In a hand-operated lettuce cutter a push block slides down two upright rods and drives the head through blades. Heights are in mm from the floor of the rod's socket.

The rod must:
- stand in a vented socket, Ø12.67 and 33 deep, in an aluminium frame, and be secured there by a Ø4 cross pin at height 18;
- guide plastic bushings of Ø13 bore, which close by about 0.08 when fitted, while the block's sleeves travel between heights 37 and 297;
- let the block lift off at the top and go back on, several times a day;
- take 4.4 N·m of tilting moment and 11 N sideways with the bushings up to 190 above the socket's mouth, without bending more than 0.5 mm;
- live with water, salt, salad acid and hand washing.

6,000 a year are needed.

Stiffness sets the diameter. At 12.7 mm the second moment of area is 1,277 mm⁴. The moment bends the rod by 4,400 × 190²/(2 × 193,000 × 1,277) = 0.32 mm, and the side force adds 11 × 190³/(3 × 193,000 × 1,277) = 0.10 mm. A 10 mm rod would bend 2.6 times as far. The stress is only 32 MPa, so 304 stainless is strong enough, and it stands up to salt and acid.

The rod is turned from bar, cross-drilled and ground, for 0.03 mm of press in the socket and about 0.22 mm of play in the bushings.

It is 325 mm long, which leaves 28 mm above the highest sleeve. The top edge has a 3 mm radius to lead the bushings on after each wash, and the foot a 1 mm radius to enter the socket. The cross hole is 4.5 mm, clear of the Ø4 pin, so the socket's floor sets the height and the pin only retains.

CAD program (CadQuery, mm):

```python
"""Guide rod."""

import cadquery as cq

ROD_L = 325
ROD_D = 12.7
ROD_TIP_R = 3
SOCKET_Z = -5
ROD_FOOT_R = 1
ROD_PIN_Z = 13
ROD_PIN_HOLE = 4.5

rod = (
    cq.Workplane("XY")
    .circle(ROD_D / 2)
    .extrude(ROD_L)
    .faces(">Z")
    .edges()
    .fillet(ROD_TIP_R)
    .faces("<Z")
    .edges()
    .fillet(ROD_FOOT_R)
)

pin_hole = (
    cq.Workplane("YZ")
    .center(0, ROD_PIN_Z - SOCKET_Z)
    .circle(ROD_PIN_HOLE / 2)
    .extrude(ROD_D, both=True)
)

result = rod.cut(pin_hole)
```
